We need the long upright wall of the base under a moulding machine's injection unit. Two walls, 1,000 mm apart over their outer faces, carry a 40 mm deck.

From the wall's front lower corner:
- Length 3,620, height 835 to the deck's underside.
- Cross plates, 30 thick and full height, meet it at 15, 1,810 and 3,605.
- Floor sleepers, 120 wide, lie under it at 60, 1,095, 2,070 and 3,560.
- Cables cross it at 366 to 705 along and 195 to 230 up; at 1,320 and 2,970, 230 up; at 3,210, 400 up (63 mm conduit); and at 3,340, 195 up.

The unit weighs about 4 t and rolls along the deck; take 20 kN for each wall, anywhere. All its neighbours are weldable mild steel. 120 walls a year.

Welding to deck, sleepers and cross plates points to plain S235. The wall is flame-cut from 30 mm plate in one piece, 3,620 x 835 mm.

Four windows of 600 x 495 mm, 905 mm apart, let every listed cable through and save about 275 kg. The 305 mm post between the middle two stands where the centre cross plate is welded on; solid ends take the other two. Bands of 170 mm remain above and below. The worst place is over a window: even with the band only propped at its ends, 20 kN x 600 / 4 = 3 kN·m on a 30 x 170 mm band gives 21 MPa, far below the 225 MPa yield at this thickness. So the plate is sized for stiffness and welding, not strength. Window corners have 80 mm radii, to keep stress from gathering there.

The part in CadQuery (millimetres):

```python
"""Frame side. Its front lower corner is at x = 1380, z = 100; y = 0 is the middle of the plate."""

import cadquery as cq

WELD_STOCK = 5  # milled off the deck's rail seats after welding; the wall is higher by as much, and is not machined itself
BED_PLATE = 30
FRAME_X = (1380, 5000)
FRAME_Z = (100, 930 + WELD_STOCK)


def mid(span):
    return (span[0] + span[1]) / 2


def size(span):
    return span[1] - span[0]


def make_frame_side():
    plane = cq.Workplane("XZ", origin=(mid(FRAME_X), 0, mid(FRAME_Z)))
    side = plane.rect(size(FRAME_X), size(FRAME_Z)).extrude(BED_PLATE / 2, both=True)
    windows = (
        plane.rarray(size(FRAME_X) / 4, 1, 4, 1)
        .rect(2 * 300, size(FRAME_Z) - 2 * 170)
        .extrude(BED_PLATE / 2, both=True)
        .edges("|Y")
        .fillet(80)
    )
    return side.cut(windows)


result = make_frame_side()
```
